- Closes the rear end of a 10 mm air cylinder at up to 0.7 MPa. Depths are from the cylinder's rear face.
- Cylinder: a 13 mm recess to depth 3.1, then a lead-in to an 11 mm sealing seat from 4.1 to 7.
- Held from behind by a 1 mm retaining ring, whose front face is at depth 2.
- Seals with an O-ring 9.5 × 1 mm.
- The piston's rear face comes back to depth 7.8 and must not touch in normal running.
- Air enters from the side through a 1 mm hole centred at depth 6.5, and must reach the piston in its rearmost position.
- The outer face is visible. It comes out for a seal change, eased by low air pressure from that hole.
- 5,000 a year.

All its features are round, so it is turned from 6061-T6 bar and anodised, with the visible side faced.

A 12.9 mm flange, 1 mm thick, sits between the recess step and the retaining ring with 0.1 mm to spare. Air pushes it against the ring with 0.7 × 95 mm² = 67 N.

The 10.9 mm spigot carries the O-ring in a groove 9.5 mm across and 1.4 mm wide. In the 11 mm seat the 1 mm cord has 0.75 mm of depth, a squeeze of a quarter.

The spigot ends at depth 6.2, so most of the air hole stays open. From there a 6 mm boss runs on to 7.5, which is 0.3 mm short of the piston. It fills part of the dead space and leaves a ring-shaped room around it, where the air spreads behind the piston.

The part in CadQuery (millimetres):

```python
"""Rear cap. Z = 0 is its outer face, at depth 2 in the cylinder, and Z runs toward the piston."""

import cadquery as cq

LEAD_IN = 0.3
EDGE = 0.2
CAP_D = 12.9
CAP_FLANGE_T, CAP_T, CAP_SPIGOT_D, CAP_BOSS_D, CAP_BOSS_H = 1, 4.2, 10.9, 6, 1.3
CAP_GROOVE_AT, CAP_GROOVE_D, CAP_GROOVE_W = 2.1, 9.5, 1.4  # for an O-ring 9.5 x 1, which passes the ring groove untouched
CAP_OUTLINE = [
    (CAP_BOSS_D / 2 - LEAD_IN, CAP_T + CAP_BOSS_H), (CAP_BOSS_D / 2, CAP_T + CAP_BOSS_H - LEAD_IN),
    (CAP_BOSS_D / 2, CAP_T), (CAP_SPIGOT_D / 2 - LEAD_IN, CAP_T), (CAP_SPIGOT_D / 2, CAP_T - LEAD_IN),
    (CAP_SPIGOT_D / 2, CAP_FLANGE_T), (CAP_D / 2 - EDGE, CAP_FLANGE_T), (CAP_D / 2, CAP_FLANGE_T - EDGE)]

groove = (
    cq.Workplane("XY", origin=(0, 0, CAP_GROOVE_AT))
    .circle(CAP_D / 2)
    .circle(CAP_GROOVE_D / 2)
    .extrude(CAP_GROOVE_W)
)

cap = (
    cq.Workplane("XZ")
    .polyline([(0, 0), (CAP_D / 2 - EDGE, 0), (CAP_D / 2, EDGE), *CAP_OUTLINE[::-1], (0, CAP_T + CAP_BOSS_H)])
    .close()
    .revolve(360, (0, 0), (0, 1))
    .cut(groove)
)

result = cap
```
